This insert turns a drone's rear left guard ring into a toy motorcycle wheel and houses the roller's gears. Datum in mm: rotor axis; u away from the body, v up, w outward from the toy's middle plane.

- The polypropylene ring has its edge at w 8.5, inner radius 38.3. Four catches, 2 mm wide and tapering to 1.8 at the ring's edge, at 42°, −42°, 160° and 200° reach in to radius 35, with their far edge at w 11.
- It fits and leaves by hand, at about 5 N.
- A 3.2 rotor tip passes through at the axis.
- Gear pins, 1.5 × 12, start at w 3: (−4.9, −5.3), (2.1, −9.0), (0, −26.5). The gears on them begin at w 6.8, 4.7 and 4.7.
- The roller, radius 15.5 on the last pin, protrudes below.
- A gear cover meets it at w 11, with 1.4 screws at (±19.6, −24.3) and (8.6, −1.5).
- A 0.9 wire stabiliser is held by a 1.7 × 5 screw and a 5 mm washer at (−22.6, −18.2), w 11.5, leaves upward at u −24.6, carries 1.5 N and must not turn.
- Quantity: 100,000 a year.

Clips that are used at every change of form need a plastic that flexes many times. PP does, and it matches the ring, so the fit holds in damp air. The part is injection moulded.

A flange stops against the catches at the ring's edge. Four clips, 4 mm wide, hook 0.7 mm behind the catches. Their backs slope, so a push on the wheel releases them at roughly the 5 N asked; this needs a trial fit. Keys on each side of every catch, with 0.2 to 0.3 mm play because both taper, take the roller's pull instead of the clips.

Fourteen spokes in seven pairs tie the rim to the gear case. The bottom is left free for the roller. The case has 0.85 mm walls and a raised boss for each pin.

The stabiliser's boss stands on a 1 mm web between case and rim. With a straight outer edge the web would touch the rim only at two corners and leave a gap of up to 0.7 mm between them, so the edge has a further corner at (−27, −21.5) and joins the rim all along. Beside it, a small fork with a 1 mm slot holds the wire, so that one screw is enough to keep it from turning.

Two bosses stand so close to their neighbours that the slits between would be too narrow for the mould's steel, so both are filled. The screw boss at (8.6, −1.5) is only 0.03 to 0.26 mm from the case wall: a block 3.6 mm wide joins them, up to w 11. The stabiliser's boss is only 0.13 to 0.2 mm from the fork: the block between them ends at w 11.5, so that the washer stays clear.

The model, in build123d:

```python
"""Rear left insert."""

import functools
from math import acos, atan2, cos, degrees, hypot, radians, sin, tan
from build123d import *

ROTOR_Z = 42
TYRE_R = 15.5  # as fitted
AXLE_V = TYRE_R - ROTOR_Z  # the roller's axle, under the rotor shaft
WALL = 1.0
FRAME = 0.7
DRAFT = 1.0
LEAD = 0.3  # lead-in chamfers
SLIP = 0.05  # round the gear pins, which the cover shuts in
SMALL_PILOT = 1.1
PILOT = 1.3
RING_R = 39
RING_W0 = 8.5
CATCH_ANGLES, CATCH_WIDE, CATCH_R, CATCH_W = (42, -42, 160, 200), 2, 35.0, 11  # ledges in the guard ring that the insert clips onto
MODULE = 0.4
PINION_Z = 10
SPIGOT_D = 3.2
RIM_R0, RIM_R1, RIM_W1, FLANGE_R, FLANGE_W = 33.95, 34.85, 10.2, 38.4, 7.7
SPOKE_PAIRS, SPOKE_STEP, SPOKE_APART, SPOKE_WIDE, SPOKE_W0, SPOKE_W1 = 7, 36, 6.2, 1.6, 8, 9.5
CLIP_WIDE, CLIP_BARB, CLIP_RAMP, CLIP_TOP = 4, 0.7, 35, 15  # the barb's back slopes, so that a thumb pushes the insert out with about 5 N
KEY_R0, KEY_R1, KEY_THICK, KEY_PLAY = 36.4, 37.8, 1.2, 0.1
CASE_R = 18
CASE_TOP_R = 12
CASE_TOP_V = -4
CASE_WALL = 0.85
CASE_W0 = 3.5
CASE_SPLIT = 11
CASE_SCREWS = [(19.6, -24.3), (-19.6, -24.3), (8.6, -1.5)]
FIRST_Z, SECOND_Z, SECOND_PINION_Z, ROLLER_Z, FIRST_ANGLE = 26, 30, 22, 66, 227
FIRST_W = (6.8, 7.2, 8.4, 12.7)  # hub, wheel, pinion
SECOND_W = (4.7, 6.3, 11.2, 12.7)
GEAR_PIN = 1.5
GEAR_PIN_W = 3
SIDE_PLAY = 0.15
ROLLER_W = (4.7, 4.8, 6.6, 12.7)
EYE_U, EYE_V, EYE_W, EYE_R = -22.6, -18.2, 11.5, 2
WASHER_D = 5


def polar(r, angle):
    return r * cos(radians(angle)), r * sin(radians(angle))


def turned(profile):
    """A solid of revolution about z from (radius, z) corners."""
    return Solid.revolve(Face(Wire.make_polygon([(r, 0, z) for r, z in profile])), 360, Axis.Z)


def cone(x, y, root, tip, d, draft=DRAFT):
    """A round body of diameter d at its root that narrows toward its tip."""
    return Pos(x, y) * turned([(0, root), (d / 2, root), (d / 2 - abs(tip - root) * tan(radians(draft)), tip), (0, tip)])


def block(x0, x1, y0, y1, root, tip, draft=DRAFT):
    """A block of these sides at its root that narrows toward its tip."""
    long, wide, high, way = abs(x1 - x0), abs(y1 - y0), abs(tip - root), 1 if tip > root else -1
    less, foot = high * tan(radians(draft)), Plane((min(x0, x1), (y0 + y1 + way * wide) / 2, root), x_dir=(1, 0, 0), z_dir=(0, -way, 0))
    return Solid.make_wedge(long, high, wide, less, less, long - less, wide - less, foot)


def bore(x, y, mouth, end, d, lead=LEAD, draft=0.0):
    """A cored hole with a lead-in at its mouth."""
    way = 1 if end > mouth else -1
    return Pos(x, y) * turned([(0, mouth), (d / 2 + lead, mouth), (d / 2, mouth + way * lead), (d / 2 - abs(end - mouth) * tan(radians(draft)), end), (0, end)])


def outline(points):
    """A closed face on the xy plane; a point in a list of its own is passed by an arc."""
    edges, ring = [], [*points, points[0]]
    for k, point in enumerate(points):
        if isinstance(point, list):
            edges.append(Edge.make_three_point_arc(ring[k - 1], point[0], ring[k + 1]))
        elif not isinstance(ring[k + 1], list):
            edges.append(Edge.make_line(point, ring[k + 1]))
    return Face(Wire(edges))


def across(points, y0=-40, y1=40):
    """A side profile (x, z), extruded along y."""
    return Solid.extrude(Plane.XZ.offset(-y0) * outline(points), (0, y1 - y0, 0))


def lengthwise(points, x0, x1):
    """A cross profile (y, z), extruded along x."""
    return Solid.extrude(Plane.YZ.offset(x0) * outline(points), (x1 - x0, 0, 0))


def apart(a, b):
    return MODULE * (a + b) / 2


FIRST_AT = polar(apart(PINION_Z, FIRST_Z), FIRST_ANGLE)
_span = hypot(FIRST_AT[0], FIRST_AT[1] - AXLE_V)
_near, _far = apart(PINION_Z, SECOND_Z), apart(SECOND_PINION_Z, ROLLER_Z)
SECOND_ANGLE = degrees(atan2(AXLE_V - FIRST_AT[1], -FIRST_AT[0]) + acos((_near**2 + _span**2 - _far**2) / (2 * _near * _span)))
SECOND_AT = tuple(a + b for a, b in zip(FIRST_AT, polar(_near, SECOND_ANGLE)))
PIN_SPOTS = [FIRST_AT, SECOND_AT, (0, AXLE_V)]


def case_outline(wall=0.0):
    """The gear case: a round centred a little below the rotor shaft and a larger one about the roller, joined by tangents."""
    top, low = CASE_TOP_R - wall, CASE_R - wall
    lean = degrees(acos((CASE_R - CASE_TOP_R) / (CASE_TOP_V - AXLE_V)))
    (a, b), (c, d) = polar(top, 90 - lean), polar(low, 90 - lean)
    return outline([(a, CASE_TOP_V + b), [(0, CASE_TOP_V + top)], (-a, CASE_TOP_V + b), (-c, AXLE_V + d), [(0, AXLE_V - low)], (c, AXLE_V + d)])


def case_body(wall, root, tip, draft=DRAFT):
    return Solid.make_loft([Pos(0, 0, root) * case_outline(wall).outer_wire(), Pos(0, 0, tip) * case_outline(wall + abs(tip - root) * tan(radians(draft))).outer_wire()], True)


def barb_w(r):
    """The sloping back of a clip's barb, which lies on the edge of the ring's catch."""
    return CATCH_W + (r - CATCH_R) / tan(radians(CLIP_RAMP))


@functools.cache
def wheel_insert():
    """Rim, spokes, gear case, clips and keys, without the stabiliser's seat."""
    floor = CASE_W0 + CASE_WALL
    with BuildPart() as wheel:
        add(turned([(RIM_R0, FLANGE_W), (FLANGE_R, FLANGE_W), (FLANGE_R, RING_W0), (RIM_R1, RING_W0), (RIM_R1 - 0.05, RIM_W1), (RIM_R0 + 0.05, RIM_W1), (RIM_R0, SPOKE_W0)]))
        spoke = lengthwise([(SPOKE_WIDE / 2, SPOKE_W0), (SPOKE_WIDE / 2 - 0.05, SPOKE_W1 - 0.7), (0.35, SPOKE_W1), (-0.35, SPOKE_W1), (0.05 - SPOKE_WIDE / 2, SPOKE_W1 - 0.7), (-SPOKE_WIDE / 2, SPOKE_W0)], 5, RIM_R0 + 0.3)
        with PolarLocations(0, SPOKE_PAIRS, 90 - SPOKE_STEP * (SPOKE_PAIRS - 1) / 2, SPOKE_STEP * SPOKE_PAIRS):
            with GridLocations(0, SPOKE_APART, 1, 2):
                add(spoke)
        add(case_body(0, SPOKE_W0, CASE_SPLIT))
        add(case_body(0, SPOKE_W0, CASE_W0))
        for u, v in CASE_SCREWS[:2]:
            add(cone(u, v, SPOKE_W0, CASE_SPLIT, 4.4))
            add(cone(u, v, SPOKE_W0, CASE_W0 + 2.5, 4.4))
        add(case_body(CASE_WALL + 0.05, CASE_SPLIT, floor), mode=Mode.SUBTRACT)
        add(block(-TYRE_R + 1.5, TYRE_R - 1.5, -50, AXLE_V - 8, CASE_SPLIT, floor), mode=Mode.SUBTRACT)  # way for the roller
        add(turned([(0, CASE_W0), (FLANGE_R - 0.08, CASE_W0), (FLANGE_R, FLANGE_W), (FLANGE_R, RING_W0), (RING_R - FRAME - 0.5, RING_W0), (RING_R - FRAME - 0.95, 20), (0, 20)]), mode=Mode.INTERSECT)
        u, v = CASE_SCREWS[2]
        add(cone(u, v, floor, CASE_SPLIT, 4))
        add(Pos(u, v) * Rot(0, 0, degrees(atan2(v - CASE_TOP_V, u))) * block(0, 2.5, -1.8, 1.8, floor, CASE_SPLIT))  # joins the boss to the case wall, where a slit would be too narrow for steel
        for (u, v), foot in zip(PIN_SPOTS, (FIRST_W[0], SECOND_W[0], ROLLER_W[0])):
            add(cone(u, v, floor, foot - SIDE_PLAY, GEAR_PIN + 2))
            add(cone(u, v, CASE_W0, GEAR_PIN_W - CASE_WALL, GEAR_PIN + 2.4, 10))
            add(bore(u, v, foot - SIDE_PLAY, GEAR_PIN_W, GEAR_PIN + SLIP, 0.15), mode=Mode.SUBTRACT)
        add(cone(0, 0, CASE_W0, floor, SPIGOT_D + 1, 0), mode=Mode.SUBTRACT)
        for u, v in CASE_SCREWS:
            add(bore(u, v, CASE_SPLIT, CASE_SPLIT - 4, SMALL_PILOT), mode=Mode.SUBTRACT)
        barb, stem = CATCH_R + CLIP_BARB, RIM_R1 - 0.02
        clip = across([(RIM_R0 + 0.05, RIM_W1 - 1), (barb, RIM_W1 - 1), (barb, barb_w(barb) + 0.3), (RIM_R1 - 0.15, CLIP_TOP), (RIM_R0 + 0.15, CLIP_TOP)])
        relief = across([(RIM_R1 - 0.12, FLANGE_W - 1), (CATCH_R + 1.2, FLANGE_W - 1), (CATCH_R + 1.1, barb_w(CATCH_R + 1.1)), (stem, barb_w(stem))])
        for angle in CATCH_ANGLES:
            with Locations(Rot(0, 0, angle)):
                add(clip & block(30, 40, -CLIP_WIDE / 2, CLIP_WIDE / 2, RIM_W1 - 1, 20, 0.6))
                add(relief & block(30, 40, -CLIP_WIDE / 2 - 0.2, CLIP_WIDE / 2 + 0.2, FLANGE_W - 1, 20, 0.6), mode=Mode.SUBTRACT)
                for side in (1, -1):  # keys each side of the ring's catch, which take the roller's pull
                    add(block(KEY_R0, KEY_R1, side * (CATCH_WIDE / 2 + KEY_PLAY), side * (CATCH_WIDE / 2 + KEY_PLAY + KEY_THICK), RING_W0, RIM_W1, 5))
    return wheel.part


@functools.cache
def make_rear_left_insert():
    with BuildPart() as wheel:
        with BuildSketch(Plane.XY.offset(SPOKE_W0)):  # web that carries the stabiliser
            Polygon((-15, EYE_V + 3.5), (-30.8, EYE_V + 3.5), (-27, -21.5), (-21, -27), (-15, -27), align=None)  # its outer edge stays within the rim
        extrude(amount=WALL)
        add(case_body(CASE_WALL / 2, CASE_SPLIT, CASE_W0), mode=Mode.SUBTRACT)
        add(cone(*CASE_SCREWS[1], CASE_SPLIT, CASE_W0, 3, 0), mode=Mode.SUBTRACT)
        add(wheel_insert())
        add(cone(EYE_U, EYE_V, SPOKE_W0, EYE_W, WASHER_D + 0.2))
        add(cone(EYE_U, EYE_V, SPOKE_W0, CASE_W0 + 2.5, 4.2))
        add(block(EYE_U - EYE_R, EYE_U - EYE_R + 1.9, EYE_V, EYE_V + 3, SPOKE_W0, EYE_W, 0.6))  # joins the boss to the fork, below wire and washer
        add(block(EYE_U - EYE_R - 1.9, EYE_U - EYE_R + 1.9, EYE_V + 2.7, EYE_V + 4, SPOKE_W0, EYE_W + 1.2, 0.6))  # fork that keeps the stabiliser from turning
        add(block(EYE_U - EYE_R - 0.5, EYE_U - EYE_R + 0.5, EYE_V + 2, EYE_V + 5, EYE_W, EYE_W + 2, 0), mode=Mode.SUBTRACT)
        add(bore(EYE_U, EYE_V, EYE_W, EYE_W - 4.6, PILOT), mode=Mode.SUBTRACT)
    return wheel.part


result = make_rear_left_insert()
```
